- Fixed half of a spring hinge; it ties one hinge barrel to a door jamb.
- Datum: the jamb's face towards the opening, and its middle plane. The jamb is 38.1 mm square with 2 mm corners.
- Three M5 threads lie behind a slot in that face, on the middle plane, at 30 mm pitch.
- The hinge body's web lies 2 mm off the face, with 12 mm holes opposite the screws.
- The barrel's axis is upright, 13.8 mm behind the face and 37 mm from the middle plane. The barrel stack, 96 mm high with its 1.8 mm of end play and 24 mm across, is centred on the middle thread.
- On the axis, an 8 mm sleeve passes at the top and a 5.9 mm axle at the bottom. A tongue 4 mm wide, from 7 mm out, points away from the jamb and must not turn.
- A 3 mm radial pin, 3 mm below the stack's top, pushes sideways with up to 2 N·m. It points 41° off the line to the jamb's front, away from the opening.
- Load: 315 N down the axis.
- 2,400 a year.

Only 2 mm is free between jamb and web, so this is 2 mm sheet, folded round the jamb's corner. A lip lies 1 mm off the jamb's front, and from it two ears fold out over the barrel's ends.

The load bends the lower ear. It is 20 mm wide at its neck, where it turns into the lip 15.9 mm from the axis: 315 x 15.9 / (20 x 2² / 6) = 376 MPa. Mild steel would yield at 235, so it is C45, hardened after bending and blackened.

The upper ear has an 8.25 mm hole for the sleeve. The lower one has 6.15 mm for the axle and an open notch 4.3 mm wide for the tongue. The lip's far edge ends where the pin's flank meets it, so the pin bears straight on the sheet.

Countersinks of 9.3 mm leave a 0.6 mm land, and the screw heads' rims stand in the web's holes. Corners at the ears' necks are rounded to 1.5 mm.

The model, in FreeCAD:

```python
"""Jamb flange.

The origin is the middle of the web's thickness, 3.2 mm off the jamb's face, on the jamb's middle plane and level with the middle thread.
The jamb lies towards -X, the barrel towards -Y, and Z is up.
"""

from math import acos, atan2, cos, degrees, hypot, isclose, radians, sin, tan

import FreeCAD as App
import Part
from FreeCAD import Vector

GAP = 6.4  # between the jamb's face and the door leaf; the web lies in its middle
EDGE_R = 0.5
AXIS_X, AXIS_Y, BARREL = 17, 37, 24
PLATE_H, EAR_Z = 86, 48  # EAR_Z: inner face of an ear
SHEET, BEND_R, PLATE_END, LIP_Y = 2, 3, 17, 20.1  # LIP_Y: the lip before the jamb
JAMB_ROOT = -9
PLATE_R = 1.5
SCREW_HEAD = 9.3
SCREW_PITCH = 30
SCREW_HOLE = 6.5
WEB = GAP - 2 * SHEET
NECK = 38
PLAY = 0.3
RUN = 0.25
AXLE = 5.9
SLEEVE = 8
HOLES = 6
PIN = 3
LEAF_PIN = 33
TONGUE = 4
TONGUE_FROM = 7
AXLE_HOLE = AXLE + RUN
SLEEVE_HOLE = SLEEVE + RUN
JAMB_PIN = LEAF_PIN + 360 / HOLES  # the pin's angle round the barrel's axis, from the slant of the web's end (NECK)
TONGUE_AT = 270 - NECK


def polar(r, angle):
    return r * cos(radians(angle)), r * sin(radians(angle))


def pin_edge(distance, angle):
    """Where the flank of a tension pin crosses a plate."""
    return distance * tan(radians(angle)) - PIN / 2 / cos(radians(angle))


LIP_AT = AXIS_Y - LIP_Y - SHEET
JAMB_YOKE = (LIP_AT, JAMB_ROOT, pin_edge(LIP_AT, JAMB_PIN + NECK - 90), TONGUE_AT + NECK - 90)


def ear_blank(distance, edge_a, edge_b):
    """An ear from the end of its bend to the eye round the axle."""
    root = [Vector(distance - BEND_R, y, 0) for y in (edge_a, edge_b)]
    tangents = [
        Vector(*polar(BARREL / 2, degrees(atan2(p.y, p.x) + s * acos(BARREL / 2 / hypot(p.x, p.y)))), 0)
        for p, s in zip(root, (-1, 1))
    ]
    outline = Part.Wire([
        Part.LineSegment(tangents[0], root[0]).toShape(),
        Part.LineSegment(root[0], root[1]).toShape(),
        Part.LineSegment(root[1], tangents[1]).toShape(),
        Part.Arc(tangents[1], Vector(-BARREL / 2, 0, 0), tangents[0]).toShape(),
    ])
    return Part.Face(outline).extrude(Vector(0, 0, SHEET))


def tongue_notch(angle):
    width = TONGUE + PLAY
    notch = Part.makeBox(BARREL / 2, width, SHEET, Vector(TONGUE_FROM - PLAY, -width / 2, 0))
    upright = [e for e in notch.Edges if isclose(e.Length, SHEET, abs_tol=1e-5)]
    return notch.makeFillet(EDGE_R, upright).rotated(Vector(0, 0, 0), Vector(0, 0, 1), angle)


def rounded_block(length, edge_a, edge_b, half_height, radius):
    """A block from the barrel's axis, rounded at the top and bottom of its far end."""
    block = Part.makeBox(length, edge_b - edge_a, 2 * half_height, Vector(0, edge_a, -half_height))
    far = [
        e
        for e in block.Edges
        if isclose(e.CenterOfMass.x, length, abs_tol=1e-5) and isclose(abs(e.CenterOfMass.z), half_height, abs_tol=1e-5)
    ]
    return block.makeFillet(radius, far)


def yoke(distance, edge_a, edge_b, notch_at):
    """A strip with two ears bent over the ends of a barrel."""
    ear, notch = ear_blank(distance, edge_a, edge_b), tongue_notch(notch_at)
    outer = rounded_block(distance + SHEET, edge_a, edge_b, EAR_Z + SHEET, BEND_R + SHEET)
    inner = rounded_block(distance, edge_a, edge_b, EAR_Z, BEND_R)
    behind = Part.makeBox(distance - BEND_R, edge_b - edge_a, 2 * (EAR_Z + SHEET), Vector(0, edge_a, -EAR_Z - SHEET))
    strip = outer.cut(inner).cut(behind)

    upper = ear.cut(Part.makeCylinder(SLEEVE_HOLE / 2, SHEET))
    lower = ear.cut(Part.makeCylinder(AXLE_HOLE / 2, SHEET)).cut(notch)
    upper = upper.translated(Vector(0, 0, EAR_Z))
    lower = lower.translated(Vector(0, 0, -EAR_Z - SHEET))
    return strip.fuse(upper).fuse(lower).removeSplitter()


def is_plate_corner(e):
    """The plate's free corners, and the inside corners at the ears' necks."""
    return isclose(abs(e.CenterOfMass.z), PLATE_H / 2, abs_tol=1e-5) and isclose(e.Length, SHEET, abs_tol=1e-5)


def fillet_upright(shape, x, y, radius):
    """Round the upright edge that stands at x, y."""
    return shape.makeFillet(radius, [e for e in shape.Edges if e.CenterOfMass.isEqual(Vector(x, y, 0), 1e-5)])


ears = yoke(*JAMB_YOKE).rotated(Vector(0, 0, 0), Vector(0, 0, 1), 90).translated(Vector(-AXIS_X, -AXIS_Y, 0))

lip, knee = -AXIS_X - JAMB_YOKE[2], -LIP_Y
profile = [
    (-WEB / 2, knee - SHEET),
    (-WEB / 2, PLATE_END),
    (-GAP / 2, PLATE_END),
    (-GAP / 2, knee),
    (lip, knee),
    (lip, knee - SHEET),
]
points = [Vector(x, y, -PLATE_H / 2) for x, y in profile]
flange = Part.Face(Part.makePolygon(points + points[:1])).extrude(Vector(0, 0, PLATE_H))
flange = fillet_upright(flange, -WEB / 2, knee - SHEET, BEND_R + SHEET)
flange = fillet_upright(flange, -GAP / 2, knee, BEND_R)
flange = flange.fuse(ears).removeSplitter()
flange = flange.makeFillet(PLATE_R, [e for e in flange.Edges if is_plate_corner(e)])

# Three screws in a row on the face of the flange that looks at the web
result = flange
for k in (-1, 0, 1):
    at, inwards = Vector(-WEB / 2, 0, k * SCREW_PITCH), Vector(-1, 0, 0)
    result = result.cut(Part.makeCylinder(SCREW_HOLE / 2, SHEET, at, inwards))
    result = result.cut(Part.makeCone(SCREW_HEAD / 2, 0, SCREW_HEAD / 2, at, inwards))

Part.show(result)
```
